Please design one shelf that serves both nose and tail of a spraying drone; 40,000 a year. Datum: middle of the crossbeam's outer face, at its lower edge; x outward, z up.

- Crossbeam, 50 high: M5 threads at y 0 and ±58, z 13 and 37.
- Cover posts above: M4 at x 14 and 97, y ±56.
- Nose, above: a gasketed electronics case that the shelf closes to IP67, M3 at x 24.5 and 86.5, y −56, −12 and 56.
- Nose, below: ten sockets and two vents, M10 x 1, 6 mm long, at x 38.5, 55.5 and 72.5, y ±30 and ±47; radio, M3 at x 40 and 71, y 0, screwed on from inside the case; camera, M3 at x 97, y ±25.
- Tail: board trays above and below, M4 at x 12.5, y ±27 and x 98.5, y ±38. They leave 3.5 mm free under the floor.

The surrounding cover opens 145 mm wide. On the crossbeam's outer face, the frame's corner pieces leave 142 mm between them. Worst load: 65 N, 80 mm out.

One shape for both ends doubles the run to 40,000, which suits a die. I cast it in A380, drill and tap the precise holes afterwards, and paint it against spray.

The load gives only 65 N x 0.08 m = 5.2 N m, so stiffness and sealing matter more than strength. A 3 mm floor reaches 104 mm out. A gusset along each side rises from 9 mm at the free end to 48 mm at the beam, and holds the floor to the flange. The flange takes six M5 screws in two rows 24 mm apart.

A 3 mm floor is too thin for the sockets' 6 mm threads. Twelve bosses, 15 mm across, add 3 mm underneath and stay within the 3.5 mm under the tail's tray. The top stays flat for the gasket. The trays' holes lie outside the case, so they open no leak when unused in the nose. The radio's two holes do open into the case: each screw needs a bonded seal, 3.6 x 7.5 x 1 mm, under its head, or the case is not IP67.

Walls lean 1° for the die, and the face on the crossbeam is formed square by a slide.

The part in CadQuery (millimetres):

```python
"""Deck."""

import cadquery as cq

BOTH = (1, -1)
CLEAR = {3: 3.4, 4: 4.5, 5: 5.5, 6: 6.6}
BEAM_H = 50
WING_ROW = 12
DECK_T, DECK_L, DECK_W, DECK_H, DECK_FLANGE = 3, 104, 141, 48, 3.5
DECK_SCREWS = [(y, z * WING_ROW) for y in (-58, 0, 58) for z in BOTH]
POSTS = [(x, y) for x in (14, 97) for y in (-56, 56)]  # the standoffs that carry the covers
DECK_MID = 55.5
PANEL_X = 17
PANEL_Y = (30, 47)
PANEL_D = 10
PANEL_BOSS = 3
CASE_SCREWS = [(x, y) for x in (-56, -12, 56) for y in (-31, 31)]
POT_SCREWS = [(x, s * y) for x, y in ((-43, 27), (43, 38)) for s in BOTH]
VISION_SCREWS = [(97, -25), (97, 25)]
RADIO_SCREWS = [(40, 0), (71, 0)]


def oblong(w, h, r):
    return cq.Sketch().rect(w, h).vertices().fillet(r)


def on_deck(points):
    """Places of the avionics case, which lies across the deck with its fins up."""
    return [(DECK_MID + y, x) for x, y in points]


PANEL_PLACES = [(DECK_MID + k * PANEL_X, s * y) for k in (-1, 0, 1) for y in PANEL_Y for s in BOTH]  # two vents, then ten sockets


def deck_blank():
    """A floor, a flange on the crossbeam and a gusset at each side."""
    small, large = on_deck(CASE_SCREWS) + RADIO_SCREWS + VISION_SCREWS, POSTS + [(DECK_MID + x, y) for x, y in POT_SCREWS]
    room = (
        cq.Workplane("XY", origin=(DECK_L + DECK_FLANGE, 0, DECK_H))
        .workplane(invert=True)
        .placeSketch(oblong(2 * DECK_L, DECK_W - 5, 3))
        .extrude(DECK_H - DECK_T, taper=1)
        .faces("<Z")
        .edges()
        .fillet(1)
    )
    side = (
        cq.Workplane("XZ")
        .polyline([(0, 0), (DECK_L, 0), (DECK_L, 9), (12, DECK_H), (0, DECK_H)])
        .close()
        .extrude(DECK_W, both=True)
    )
    bosses = (
        cq.Workplane("XY")
        .workplane(invert=True)
        .pushPoints(PANEL_PLACES)
        .circle(15 / 2)
        .extrude(PANEL_BOSS, taper=3)
    )
    return (
        cq.Workplane("XY")
        .placeSketch(oblong(2 * DECK_L, DECK_W, 3))
        .extrude(DECK_H, taper=1)
        .cut(room)
        .intersect(side)
        .union(bosses)
        .pushPoints(small)
        .circle(CLEAR[3] / 2)
        .cutBlind(DECK_T)
        .pushPoints(large)
        .circle(CLEAR[4] / 2)
        .cutBlind(DECK_T)
    )


panel_holes = (
    cq.Workplane("XY", origin=(0, 0, -PANEL_BOSS))
    .pushPoints(PANEL_PLACES)
    .circle(PANEL_D / 2)
    .extrude(PANEL_BOSS + DECK_T + 2)
)
beam_holes = (
    cq.Workplane("YZ")
    .pushPoints([(y, BEAM_H / 2 + z) for y, z in DECK_SCREWS])
    .circle(CLEAR[5] / 2)
    .extrude(DECK_FLANGE + 2)
)

result = deck_blank().cut(panel_holes).cut(beam_holes)
```
